A strap holds an exercise glove on the hand. It starts at the ball of the thumb, crosses a ribbon hose and closes on the glove's loop-faced cloth. Flat sizes in mm:

1. Its start is sewn to a tab 16 wide at (1, 93.5).
2. A foam pad of 74 x 16, under a cloth cover of 84 x 32, sits on top at (60.5, -4.2). Its length is turned 30.5° from y toward -x; the strap follows that line from there on.
3. Beyond it on top is a loop patch at (87.3, -48.8), 30 across the strap and 20 along.
4. Underneath is a hook patch at (97, -65.1), 26 across and 18 along.
5. Binding covers 4 along every edge.
6. The wearer's other hand must be able to grip the free end.
7. It carries up to 20 N and lies against the skin.
8. 20,000 a year.

The patches set the width. The loop patch needs 30 mm between two 4 mm bindings, so the strap is about 41 mm wide there. Under the padded cover it is about 37 mm. Toward the thumb it tapers to under 8 mm, because its start has to land on a tab only 16 mm wide.

From tip to end it is about 215 mm long. The last 17 mm, beyond the hook patch, stay free as a grip.

The line from the tab to the patches isn't straight, so the outline is cut with its bend in it. Large radii along the sides let the binding go round without puckers.

Neoprene laminate of 3 mm is soft on the skin. Cut on a steel-rule die, it needs no other shaping, since patches, pad and binding are all sewn or glued on later.

The model, in CadQuery:

```python
"""Long strap."""

import math
import cadquery as cq

STRAP_T = 3
STRAP_EDGE = [(-5.8, 97.5, 4.2), (-4, 61, 40), (6.5, 43, 40), (14, 24, 40), (27.5, 10, 60), (41, -10, 80), (65.5, -52.5, 200), (91.5, -98, 16),
              (123.5, -80.5, 16), (106.5, -39, 200), (86.5, -12, 200), (57, 34, 25), (37, 42, 30), (9.5, 72, 25), (2, 97.5, 4.2)]
FOLD_X, FOLD_Y, FOLD_WAY = 14.5, 49, 212
FOLD_ANGLE, FOLD_R = -4.6, 60

width = math.radians(abs(FOLD_ANGLE)) * (FOLD_R + STRAP_T / 2)  # of cloth that the fold takes
fold_line = cq.Location((FOLD_X, FOLD_Y, 0), (0, 0, 1), FOLD_WAY)


def turned(share=1.0):
    """Carries the flat cloth that lies this share of the way through a fold to its place."""
    swing = (
        cq.Location((0, -width / 2, -FOLD_R))
        * cq.Location((0, 0, 0), (1, 0, 0), FOLD_ANGLE * share)
        * cq.Location((0, width / 2 - width * share, FOLD_R))
    )
    return fold_line * swing * fold_line.inverse


def edge_line(corners):
    """Lines and arcs through corners (x, y, radius)."""
    points, ends = [cq.Vector(x, y, 0) for x, y, _ in corners], []
    for k, (point, (*_, radius)) in enumerate(zip(points, corners)):
        back = (points[k - 1] - point).normalized()
        on = (points[(k + 1) % len(points)] - point).normalized()
        angle = back.getAngle(on)
        run = 0 if math.degrees(angle) > 178 else radius / math.tan(angle / 2)
        ends.append((point + back * run, point + on * run))
    start = ends[-1][1]
    line = cq.Workplane("XY").moveTo(start.x, start.y)
    for a, b in ends:
        line = line.lineTo(a.x, a.y)
        if (b - a).Length > 1e-6:
            line = line.tangentArcPoint((b.x, b.y), relative=False)
    return line.close()


strap = edge_line(STRAP_EDGE).extrude(STRAP_T)
outline = strap.faces("<Z").val()


def rib(share):
    """The cross section of the cloth, this share of the way through the fold."""
    y = width * (share - 0.5)
    across = cq.Edge.makeLine(cq.Vector(-50, y, 0), cq.Vector(50, y, 0)).moved(fold_line)
    edge = across.intersect(outline).Edges()[0]
    a, b = sorted((edge.startPoint(), edge.endPoint()), key=lambda p: -p.x)
    up = cq.Vector(0, 0, STRAP_T)
    return cq.Wire.makePolygon([a, b, b + up, a + up], close=True).moved(turned(share))


# The cloth before the fold, in it, and beyond it
zone = cq.Workplane(cq.Plane(fold_line)).box(100, width, 4 * STRAP_T)
flat = strap.cut(zone)
before = cq.Workplane(obj=flat.solids(">Y").val())
bend = cq.Workplane(obj=cq.Solid.makeLoft([rib(k / 3) for k in range(4)]))
beyond = cq.Workplane(obj=flat.solids("<Y").val().moved(turned()))

result = before.union(bend, tol=1e-3).union(beyond, tol=1e-3)
```
